An action camera rides at the bow of our underwater vehicle, and its owner aims it by hand before each dive. Design what joins it to the frame.

Datum is the axis of the bow rail, a 21.3 mm PVC pipe with 65 mm free between fittings. Your part can be slid on before these are fitted. The camera tilts about a parallel axis, 30 mm ahead and 9 mm below. Its foot has two fingers, 3 mm thick and 3.2 mm apart, rounded to 7.5 mm, for an M5 screw. With the camera level, its housing starts 10 mm above the tilt axis and reaches 16 mm behind it, where its edge is rounded to 2 mm.

The ground is 20 mm below the datum. Behind the rail, the floor net leaves an opening 18.8 mm wide that ends 29 mm behind the datum.

The camera weighs up to 0.2 kg in air, with its centre 35 mm from the tilt axis. Neither joint may slip, both must adjust without tools, and no loose nut should fall in the lake. Quantity 50 a year.

Two joints must grip and let go by hand, so each gets an M5 thumbscrew and a captive nut. Slots, collar and nut pockets in one piece suit nylon powder printing, and PA12 flexes without cracking.

The collar is 28 mm across with a 1.5 mm slit, and its lugs lean 20° down behind the rail, inside the net's opening. The camera turns it with at most 2 N × 66 mm = 0.13 N m. A screw pull of 100 N, easy by hand, squeezes the pipe from both sides and holds at least 2 × 100 × 0.3 × 10.65 = 640 N mm, or 0.64 N m.

Ahead, three fingers take the camera's two. The outer ones are 3 mm and the middle one 2.7 mm, so the slots are 3.35 mm wide and the camera's fingers slide in. Over the fingers it is 15.4 mm wide. The slots are cut 13.5 mm deep round the pivot, so the foot can swing. The housing's lower back edge meets the arm as the camera comes level, so it aims from there down, but not up.

Each nut sits in a hexagon 8.4 mm across. Two of its walls are slit free as barbed catches, which snap over the nut and hold it when the screw is out. The lower nut's boss stays just clear of the ground.

The part in build123d (millimetres):

```python
"""Camera mount. A slit collar on the rail, with three fingers; x is the rail's axis."""

from math import atan2, degrees, hypot
from build123d import *

PIPE_D = 21.3
PIPE_R = PIPE_D / 2
BOLT_HOLE_D = 5.5
PIVOT_Y = -30
PIVOT_Z = -9
FINGER_R, FINGER, FINGER_SLOT, MIDDLE_FINGER, MOUNT_ARM = 7.5, 3, 3.2, 2.7, 11
MOUNT_WIDTH = 3 * FINGER + 2 * FINGER_SLOT
MOUNT_SLOT = (MOUNT_WIDTH - MIDDLE_FINGER) / 2 - FINGER
COLLAR_D, COLLAR_SLIT, LUG_REACH, LUG_THICK, CLAMP_AT, CLAMP_LEAN = 28, 1.5, 23.5, 5.5, 16.5, 20
NUT_BOSS_D, NUT_BOSS, NUT_POCKET, NUT_ROOM = 13, 6.2, 8.4, 4.9
CATCH_WIDTH, CATCH_THICK, CATCH_BARB, CATCH_SLIT = 3, 1.2, 0.65, 0.6  # two catches keep each nut in its pocket
PORT, STARBOARD = SIDES = (1, -1)
ON_BASE = (Align.CENTER, Align.CENTER, Align.MIN)
CLAMP_HOLE, PIVOT_HOLE = Rot(-CLAMP_LEAN, 0, 0) * Pos(0, CLAMP_AT, 0), Pos(0, PIVOT_Y, PIVOT_Z) * Rot(0, 90, 0)
HEAD_SEATS, NUT_SEATS = ([at * turn * Pos(0, 0, half) for at, half in ((CLAMP_HOLE, LUG_THICK + COLLAR_SLIT / 2), (PIVOT_HOLE, MOUNT_WIDTH / 2))] for turn in (Rot(0, 0, 0), Rot(180, 0, 90)))


def nut_pocket():
    """A hexagonal pocket, two of whose walls are slit free as barbed catches."""
    flat = NUT_POCKET / 2
    with BuildPart() as pocket:
        with BuildSketch():
            RegularPolygon(flat, 6, major_radius=False)
            with GridLocations(CATCH_WIDTH + CATCH_SLIT, 0, 2, 1):
                Rectangle(CATCH_SLIT, NUT_BOSS_D)
            with GridLocations(0, 2 * (flat + CATCH_THICK + 1), 1, 2):
                Rectangle(CATCH_WIDTH, 2)
        extrude(amount=10)
        with BuildSketch(Plane.YZ):
            Polygon((flat - CATCH_BARB, NUT_ROOM), (flat, NUT_ROOM), (flat, NUT_BOSS), (flat - CATCH_BARB, NUT_ROOM + 0.3), align=None)
            mirror(about=Plane.YZ)
        extrude(amount=CATCH_WIDTH / 2, both=True, mode=Mode.SUBTRACT)
    return pocket.part


reach, way = hypot(PIVOT_Y, PIVOT_Z), degrees(atan2(PIVOT_Z, PIVOT_Y))
with BuildPart() as mount:
    with BuildSketch(Plane.YZ):
        Circle(COLLAR_D / 2)
        Rectangle(reach, MOUNT_ARM, rotation=way, align=(Align.MIN, Align.CENTER))
        Rectangle(LUG_REACH, 2 * LUG_THICK + COLLAR_SLIT, rotation=-CLAMP_LEAN, align=(Align.MIN, Align.CENTER))
        with Locations((PIVOT_Y, PIVOT_Z)):
            Circle(FINGER_R)
            Circle(BOLT_HOLE_D / 2, mode=Mode.SUBTRACT)
        Circle(PIPE_R, mode=Mode.SUBTRACT)
        Rectangle(LUG_REACH + 1, COLLAR_SLIT, rotation=-CLAMP_LEAN, align=(Align.MIN, Align.CENTER), mode=Mode.SUBTRACT)
    extrude(amount=MOUNT_WIDTH / 2, both=True)
    with Locations(*[(s * (MIDDLE_FINGER + MOUNT_SLOT) / 2, PIVOT_Y, PIVOT_Z) for s in SIDES]):
        Cylinder(13.5, MOUNT_SLOT, rotation=(0, 90, 0), mode=Mode.SUBTRACT)
    with Locations(*NUT_SEATS):
        Cylinder(NUT_BOSS_D / 2, NUT_BOSS, align=ON_BASE)
        add(nut_pocket(), mode=Mode.SUBTRACT)
    with Locations(HEAD_SEATS[0]):
        Cylinder(5, 10, align=ON_BASE, mode=Mode.SUBTRACT)
        Hole(BOLT_HOLE_D / 2)

result = mount.part
```
